A gearmotor drives a conveyor through this part, which slides over the machine's 1 in shaft and turns it through a 1/4 in key (ANSI B17.1). It passes on 76.8 N m at 9.3 rpm, in both directions.

Positions run along its axis from the middle of the housing, whose outer faces are at -49 and +49 mm. Two 6008 bearings (40 mm bore, 15 wide) sit at -32 to -17 and 24 to 39. Between them a gear of 42 mm bore fills -2 to 24 and drives through a key 12 wide, 8 high and 22 long. Seal lips for a 40 mm shaft run at -43.7 and +43.7.

The machine's side load, 3.87 kN, acts at the -49 face. The gear adds 1.87 kN. Grease inside, oil mist outside, 10,000 hours. We need 6,000 a year.

The bore runs the whole length, so I turn the shaft from C45 tube. The seal tracks are hardened against lip wear.

- The side load bends the shaft most at the near bearing: 3.87 kN x 24.5 mm = 95 N m. A plain ring 40 over 25.4 mm has a section modulus of about 5,260 mm³, so it sees 18 MPa. The keyway raises that, but far from yield.
- The gear's keyseat is 5 mm deep and leaves 3.3 mm of wall over the bore. It lies opposite the bore keyway; on the same side only 0.4 mm would remain.
- On the key's 10 mm straight length, 76.8 / 0.021 = 3,660 N gives 73 MPa on the shaft's 5 mm deep keyseat, and 122 MPa on the 3 mm (8 - 5) that the key stands out of it into the gear. Shaft and key are of C45, which yields at about 300 MPa, so both hold.
- A 46 mm collar stops the near bearing on one side and the gear on the other. The gear seat ends 0.5 mm short of the far bearing, which therefore presses on the gear.
- Seal tracks are 39.94 mm, so bearings pass over them without scratching. End cones from 37 mm open the lips.
- The bore is 25.425 mm, to slide on a 25.4 mm shaft.

The part in CadQuery (millimetres):

```python
"""Hollow shaft."""

import cadquery as cq

BREAK = 0.5
EDGE = 0.3
PRESS = 0.03
BEARING_FIT = 0.01
RELIEF = 0.06
BEARINGS = {"6008": (40, 68, 15)}
OUT_BRG = BEARINGS["6008"]
OUT_SEAL = (40, 55, 7)
BIG_KEY = (12, 8, 22, 5, 3.3)
OUTPUT_GEAR = (1.25, 70, -0.35, -2, 22)
OUTPUT_SEAT = 42
COLLAR = 46
OUTPUT_KEY_AT = 11.5
OUT_LOW = -17
OUT_HIGH = 24
BORE, KEYWAY, KEYWAY_TO = 25.425, 6.35, 15.6  # ANSI B17.1: 1 in shaft, 1/4 in key; the gear's fit closes the bore to 25.41
FACE = 49


def stepped(start, steps):
    """Outline of a shaft from (diameter, end) steps: outer corners are broken, and slight steps are ramps."""
    points, sizes = [], [0, *(d for d, _ in steps), 0]
    for before, (d, end), after in zip(sizes, steps, sizes[2:]):
        points += [(d / 2 - EDGE, start), (d / 2, start + EDGE)] if d > before + 2 * EDGE else [(d / 2, start + BREAK * (d > before))]
        points += [(d / 2, end - EDGE), (d / 2 - EDGE, end)] if d > after + 2 * EDGE else [(d / 2, end - BREAK * (d > after))]
        start = end
    return points


def blank(outline, bore):
    z0, z1, r = outline[0][1], outline[-1][1], bore / 2
    profile = outline + [(r + BREAK, z1), (r, z1 - BREAK), (r, z0 + BREAK), (r + BREAK, z0)]
    return cq.Workplane("XZ").polyline(profile).close().revolve(360, (0, 0, 0), (0, 1, 0))


def make_key(key, seat, z):
    """Key on the -X side of the shaft, sunk into its seat."""
    return (
        cq.Workplane("YZ", origin=(key[3] - seat / 2, 0, z))
        .slot2D(key[2], key[0], 90)
        .extrude(-key[1])
    )


def keyway(width, to):
    return cq.Workplane("XY").box(to, width, 2 * FACE, centered=(False, True, True))


OUT_D = OUT_BRG[0] + BEARING_FIT
OUT_TRACK = OUT_SEAL[0] - RELIEF
LIP_START, LIP_CONE = 37, 3.2  # DIN 3760 lead-in for the output seals' lips
HOLLOW_SHAFT = [(LIP_START / 2, -FACE), (OUT_TRACK / 2, LIP_CONE - FACE),
                *stepped(-FACE, [(OUT_TRACK, OUT_LOW - OUT_BRG[2]), (OUT_D, OUT_LOW), (COLLAR, OUTPUT_GEAR[3]), (OUTPUT_SEAT + PRESS, OUT_HIGH - 0.5),
                                 (OUT_D, OUT_HIGH + OUT_BRG[2]), (OUT_TRACK, FACE)])[2:-2],
                (OUT_TRACK / 2, FACE - LIP_CONE), (LIP_START / 2, FACE)]

result = (
    blank(HOLLOW_SHAFT, BORE)
    .cut(keyway(KEYWAY, KEYWAY_TO))
    .cut(make_key(BIG_KEY, OUTPUT_SEAT, OUTPUT_KEY_AT))
)
```
